Two welding wire spools travel on the back of a robot's turret and need something to hang on. Datum: the main axis and the robot's mounting face; x ahead, y left, z up, in mm.

The turret offers a milled pad on each side, at y=±196, with M8 threads at x=-28 and x=8, z=238. Between them stands a motor, 130 wide, reaching back to x=-175.

Each spool turns about a line along y at x=-150, z=357. Its spindle is held by three M6 screws on a 50 circle, one straight above the centre (left side) or below it (right side). Allow 200 N for a full spool, centred 70 outside its mounting face. One may be full while the other is missing.

A 30 square liner bar sits at the very back, z=475, held by M6 screws at y=±140. Keep your part ahead of x=-340. 300 a year, in a welding shop.

The two pads face outward and the motor stands between them, so the natural shape is a U: two cheeks outside the pads and a back web behind the motor. Laser-cut S235 folded twice gives it in one piece, with no welding and every hole cut in the flat.

A single full spool twists its cheek with 200 × 0.07 = 14 N m. Just behind the pad the cheek is about 121 mm high. In 5 mm sheet the shear is 3 × 14,000 / (121 × 5²) = 14 MPa, and the twist over the 108 mm to the spool's axis is about 0.2 degrees. The web ties both cheeks and reduces that further.

The cheeks taper from 190 mm high at the back to 45 at the front end. The web's inner face is at x = -315, well behind the motor, and the liner bar bolts to its outer face. A window of 240 x 100 mm opens the web.

The model, in build123d:

```python
"""Spool frame."""

import math
from typing import NamedTuple
from build123d import *

CLEARANCE = {3: 3.4, 4: 4.5, 5: 5.5, 6: 6.6, 8: 9, 10: 11, 12: 13.5, 16: 17.5}
CAP_HEAD = {3: 5.5, 4: 7, 5: 8.5, 6: 10, 8: 13, 10: 16, 12: 18, 16: 24}  # ISO 4762
WAYS = {"+X": (1, 0, 0), "-X": (-1, 0, 0), "+Y": (0, 1, 0), "-Y": (0, -1, 0), "+Z": (0, 0, 1), "-Z": (0, 0, -1)}
HERE, CUT = Location(), Mode.SUBTRACT


def on(way, x=0, y=0, z=0):
    """A place whose own z points that way."""
    return Plane((x, y, z), x_dir=(0, 0, 1) if way[1] == "X" else (1, 0, 0), z_dir=WAYS[way]).location


def polar(r, angle):
    return r * math.cos(math.radians(angle)), r * math.sin(math.radians(angle))


def ring(pcd, count, start=0, at=HERE):
    return [at * Pos(*polar(pcd / 2, start + 360 * k / count)) for k in range(count)]


class Bolts(NamedTuple):
    """Screws of one size: each seat is the face under a head, and grip is what lies between it and the thread."""

    size: int
    length: int
    grip: float
    seats: list

    def at(self, *frames):
        return self._replace(seats=[frame * seat for frame in frames for seat in self.seats])


FRAME_Y, FRAME_T, FRAME_BACK = 196, 5, -315
FRAME_BOLTS = Bolts(8, 20, FRAME_T, [on(way, x, s * (FRAME_Y + FRAME_T), 238) for way, s in (("-Y", -1), ("+Y", 1)) for x in (-28, 8)])
FRAME_SIDE = [(24, 220, 6), (24, 265, 20), (-110, 420, 30), (-290, 520, 0), (-400, 520, 0), (-400, 330, 0), (-290, 330, 0), (-70, 220, 20)]
FRAME_LINE = [(30, -FRAME_Y), (FRAME_BACK, -FRAME_Y), (FRAME_BACK, FRAME_Y), (30, FRAME_Y)]
SPOOL_X = -150
SPOOL_Z = 357
SPOOLS = [on(way, SPOOL_X, s * (FRAME_Y + FRAME_T), SPOOL_Z) for way, s in (("-Y", -1), ("+Y", 1))]
SPINDLE_BOLTS = Bolts(6, 16, FRAME_T + 2, ring(50, 3, 90, on("-Z", z=-FRAME_T)))
BAR_W = 30
BAR_Z = 475
BAR = Pos(FRAME_BACK - FRAME_T - BAR_W / 2, 0, BAR_Z)
BAR_BOLTS = Bolts(6, 16, FRAME_T, [on("+X", BAR_W / 2 + FRAME_T, y) for y in (-140, 140)])


def block(x, y, z, at=HERE, mode=Mode.ADD, r=0):
    """A box between three pairs of sizes; r rounds its edges along z."""
    prism([(x[0], y[0], r), (x[1], y[0], r), (x[1], y[1], r), (x[0], y[1], r)], *z, at=at, mode=mode)


def spin(points, at=HERE, mode=Mode.ADD):
    """Revolves a closed profile of (diameter, z)."""
    with BuildSketch(Plane.XZ) as profile:
        Polygon(*[(d / 2, z) for d, z in points], align=None)
    solid = revolve(profile.sketch, Axis.Z, mode=Mode.PRIVATE)
    with Locations(*(at if isinstance(at, list) else [at])):
        add(solid, mode=mode)


def outline(corners, inset=0):
    """A sketch through corners (x, y, radius), drawn inset from them."""
    points = [Vector(x, y) for x, y, _ in corners]
    if sum(p.cross(q).Z for p, q in zip(points, points[1:] + points[:1])) < 0:
        points, corners = points[::-1], corners[::-1]
    arcs = []
    for before, p, after, (_, _, r) in zip(points[-1:] + points, points, points[1:] + points[:1], corners):
        a, b = (p - before).normalized(), (after - p).normalized()
        turn = math.atan2(a.cross(b).Z, a.dot(b))
        p += Vector(-a.Y - b.Y, a.X + b.X) * inset / (1 + a.dot(b))
        r = max(r - math.copysign(1, turn) * inset, 4) if inset else r
        arcs.append((p - a * r * math.tan(abs(turn) / 2), p + b * r * math.tan(abs(turn) / 2), a))
    with BuildSketch() as sketch:
        with BuildLine():
            for (start, end, way), (onward, _, _) in zip(arcs, arcs[1:] + arcs[:1]):
                if (end - start).length > 1e-6:
                    TangentArc(start, end, tangent=way)
                if (onward - end).length > 1e-6:
                    Line(end, onward)
        make_face()
    return sketch.sketch


def prism(shape, z0, z1, at=HERE, mode=Mode.ADD, draft=0, inset=0, edge=0):
    """Extrudes corners or a sketch from z0 to z1, narrowing by draft; edge rounds the far rim."""
    face = (outline(shape, inset) if isinstance(shape, list) else shape).faces()[0].moved(Pos(0, 0, z0))
    face = face if face.normal_at().Z * (z1 - z0) > 0 else -face
    solid = extrude(face, abs(z1 - z0), taper=draft, mode=Mode.PRIVATE).solid()
    if edge:
        solid = solid.fillet(edge, solid.edges().group_by(Axis.Z)[-1 if z1 > z0 else 0])
    with Locations(*(at if isinstance(at, list) else [at])):
        add(solid, mode=mode)


def slab(shape, y0, y1, **words):
    """The same for an outline in x and z, from y0 to y1."""
    prism(shape, -y0, -y1, at=on("-Y"), **words)


def clear(bolts, sink=0):
    """Clearance holes; sink is the depth of a counterbore above the seats."""
    d, head = CLEARANCE[bolts.size], CAP_HEAD[bolts.size] + 1
    spin([(0, -bolts.grip), (d, -bolts.grip), (d, 0)] + ([(head, 0), (head, sink), (0, sink)] if sink else [(0, 0)]), bolts.seats, CUT)


def strip(points, t, r):
    """The section of a bent sheet: t thick to the left of the line through points, bent to the inside radius r."""
    line = [Vector(p) for p in points]
    ways = [(q - p).normalized() for p, q in zip(line, line[1:])]
    near, far = [], []
    for p, a, b in zip(line, ways[:1] + ways, ways + ways[-1:]):
        turn, q = a.cross(b).Z, p + Vector(-a.Y - b.Y, a.X + b.X) * t / (1 + a.dot(b))
        radii = (0, 0) if abs(turn) < 1e-6 else (r + t, r) if turn > 0 else (r, r + t)
        near.append((p.X, p.Y, radii[0]))
        far.append((q.X, q.Y, radii[1]))
    return near + far[::-1]


with BuildPart() as frame:
    prism(strip(FRAME_LINE, FRAME_T, FRAME_T + 1), 100, 600)
    slab(FRAME_SIDE, -300, 300, mode=Mode.INTERSECT)
    block((-50, 50), (-120, 120), (-20, 20), on("-X", FRAME_BACK, 0, 405), CUT, r=30)
    clear(FRAME_BOLTS)
    clear(SPINDLE_BOLTS.at(*SPOOLS))
    clear(BAR_BOLTS.at(BAR))

result = frame.part
```
